Where two cover halves of a robot meet, their thin edges must stay flush when someone presses beside the joint. Design a small lap that goes behind it.

Both covers are 3 mm ABS, with a 1 mm gap between their edges. On the upper covers, which take eight laps, both inner faces slope inward from the gap by 2 degrees. On the lower covers, which take two, they run almost level, and both halves are screwed down 40 mm below the lap. The lap is glued to the first cover before assembly. The second cover then slides on, square to the joint, and must find its place without being guided by hand. It comes off again for service.

A 100 N hand press between two laps puts 50 N on the free end of each. Right over one lap, it puts all 100 N there. Whoever glues it has no jig, so the lap must show its own position. Nothing may stand out of the gap. Each robot takes ten, which makes 3,000 a year.

At 3,000 a year a small mould pays, and ABS bonds well to ABS covers. The tab is 30 mm long and reaches 15 mm to each side of the joint, with a flat back 4 mm below the first cover's edge.

A rib 0.7 mm wide and 0.7 mm high stands in the 1 mm gap. Pushed against the first cover's edge, it sets the tab without a jig, and it stays well below the outer skin.

The glued half slopes 2 degrees, like the upper covers' wall. On the lower covers, glue fills a wedge that opens to about 0.5 mm at the tab's end. The free half starts 0.6 mm lower and falls away twice as steeply, so the play grows to about 1.1 mm at its tip, and to 1.6 mm on the lower covers. That gives the second cover its lead-in.

At its root the tongue is 3.4 mm thick. With 100 N right over one lap, that gives 100 N × 15 mm / (30 × 3.4² / 6) = 26 MPa, which ABS bears for a short press. A tab 3 mm thick would have a root of only 2.4 mm. That is enough for 50 N, but 100 N would make it 52 MPa, and ABS yields at about 40 MPa.

The tongue backs only the second cover. With such laps alone, a press on the first cover's side takes the lap inward with it, and the edges don't stay flush. So next to each of the eight laps on the upper covers, one more of the same tab is glued to the second cover, facing the other way, with its rib against that cover's edge. Its tongue slides behind the first cover as the second goes on. That makes eighteen a robot, and 5,400 a year instead of 3,000, all from the one mould.

The part in build123d (millimetres):

```python
"""Seam tab."""

import math
from build123d import *

DRAFT = 2
TAB_L = 30
TAB_HALF = 15
TAB_T = 4  # leaves the tongue a root of 3.4, for 100 N at its tip
TAB_PLAY = 0.6
TAB_RIB_W, TAB_RIB_H = 0.7, 0.7  # stands in the seam

drop, rib = TAB_HALF * math.tan(math.radians(DRAFT)), TAB_RIB_W / 2
with BuildPart() as tab:
    with BuildSketch(Plane.YZ):
        Polygon((-TAB_HALF, -drop), (-rib, 0), (-rib, TAB_RIB_H), (rib, TAB_RIB_H), (rib, -TAB_PLAY), (TAB_HALF, -TAB_PLAY - 2 * drop), (TAB_HALF, -TAB_T),
                (-TAB_HALF, -TAB_T), align=None)
    extrude(amount=TAB_L / 2, both=True)

result = tab.part
```
